- Closes an unused card slot at the back of a computer, and lets air out.
- It fits where a standard PCI bracket fits: 18.42 wide, 120 high, neighbours at 20.32.
- Datum: the front edge of the ledge that its top rests on, over the slot's middle; x right, y back, z up; mm.
- Panel: front face at y 0, with an opening 14 wide from z -9 to -105.
- Ledge: z 0, running back from y 0, with an M3 thread at x 9.2, y 5.5.
- Strap for the lower end: on the panel's front at z -112 to -116, 13 wide and 1.6 deep inside.
- It goes in from above, and one screw holds it.
- It must not buzz in the fans' air, and it must be earthed.
- Eight per case: 24,000 a year.

With 24,000 a year and a standard outline, this is work for a progressive die. I use 0.8 galvanised strip, left bare so that the ledge earths it.

The lower end narrows to a tongue 10.2 wide with cut corners, which finds the strap by itself. The top folds back into a tab, shifted 3 to one side so that it reaches the screw. Its screw slot is open at the rear edge.

Seven upright vents of 3 x 10 lie within the panel's opening and pass 196 mm² of air. They leave the middle weak, so a rib 0.8 high runs down each side of them for 92 mm. That stiffens the strip against buzzing. The ribs rise away from the panel.

With a square fold the lower end could still buzz: the tongue is 0.8 thick in a strap 1.6 deep, so it would have 0.8 of play, and nothing would press it to either side. The angle between tab and strip is therefore 92 degrees. At 88, the strip would bear on the panel just below the bend, and the tongue would stay loose. At 92, with the tab flat, the strip would stand about 4 mm off the panel at the strap if it were free. The strap allows it only 0.8, so once the screw holds the tab flat on the ledge, the tongue is pressed against the inside of the strap. The cover then doesn't lie flat: it stands up to about 1 mm off the panel, and a little air passes there too. The model shows the cover before it is screwed down, with the strip upright and the tab rising to the rear.

The part in CadQuery (millimetres):

```python
"""Slot cover. A PCI bracket; the origin lies on the ledge's front edge, over the middle of the slot."""

import cadquery as cq

M3_CLEAR = 3.4
SIDES = (-1, 1)
BRACKET, BRACKET_T, BRACKET_TIP, BRACKET_TAB = (18.42, 120), 0.8, (10.2, 7.3, 1.5), (21.6, 11.4)
BRACKET_SCREW = (9.2, 5.5)
TAB_RISE = 0.0349                       # sine of 2 degrees: the fold is 92, so that the screw presses the tongue against its strap
BRACKET_VENT, BRACKET_VENTS, BRACKET_PITCH, BRACKET_RIB = (3, 10), 7, 13, (92, 1.5, 0.8)
BRACKET_RIBS = [(s * 5.5, -BRACKET[1] / 2 + 2) for s in SIDES]


def embosses(body, places, length, width, height, t):
    """Ribs on the front of the sheet, hollow behind; the sizes are those of their flat tops."""
    form = (
        cq.Workplane("XZ", origin=(0, -t, 0))
        .pushPoints(places)
        .slot2D(length + 2 * height, width + 2 * height, 90)
        .extrude(height, taper=45)
    )
    return body.union(form).cut(form.translate((0, t, 0)))


half, tip = BRACKET[0] / 2, BRACKET_TIP[0] / 2
foot, neck = BRACKET_T - BRACKET[1], -4
outline = [
    (tip - BRACKET_TIP[2], foot),
    (tip, foot + BRACKET_TIP[2]),
    (tip, foot + BRACKET_TIP[1]),
    (half, foot + BRACKET_TIP[1] + half - tip),
]

plate = (
    cq.Workplane("XZ")
    .polyline(
        [(-x, z) for x, z in reversed(outline)]
        + outline
        + [(half, neck - 3), (half + 3, neck), (3 - half, neck), (-half, neck - 3)]
    )
    .close()
    .extrude(BRACKET_T)
)

# The tab, with its bend and the neck below it; it rises to the rear until the screw flattens it
tab_length, tab_run = BRACKET_TAB[1] - 2 * BRACKET_T, (1 - TAB_RISE**2) ** 0.5
tab = (
    cq.Workplane("YZ", origin=(3 - half, 0, 0))
    .moveTo(-BRACKET_T, neck)
    .lineTo(-BRACKET_T, -BRACKET_T)
    .tangentArcPoint((BRACKET_T * (1 - 2 * TAB_RISE), BRACKET_T * (2 * tab_run - 1)), relative=False)
    .line(tab_length * tab_run, tab_length * TAB_RISE)
    .line(BRACKET_T * TAB_RISE, -BRACKET_T * tab_run)
    .line(-tab_length * tab_run, -tab_length * TAB_RISE)
    .tangentArcPoint((0, -BRACKET_T), relative=False)
    .lineTo(0, neck)
    .close()
    .extrude(BRACKET[0])
)

screw_slot = (
    cq.Workplane("XY")
    .center(BRACKET_SCREW[0], BRACKET_SCREW[1] + 3)
    .slot2D(6 + M3_CLEAR, M3_CLEAR, 90)
    .extrude(2 * BRACKET_T)     # through the risen tab
)

vents = (
    cq.Workplane("XZ")
    .center(0, BRACKET_RIBS[0][1])
    .rarray(1, BRACKET_PITCH, 1, BRACKET_VENTS)
    .slot2D(BRACKET_VENT[1], BRACKET_VENT[0], 90)
    .extrude(BRACKET_T)
)

cover = plate.union(tab).cut(screw_slot).cut(vents)
result = embosses(cover, BRACKET_RIBS, *BRACKET_RIB, BRACKET_T)
```
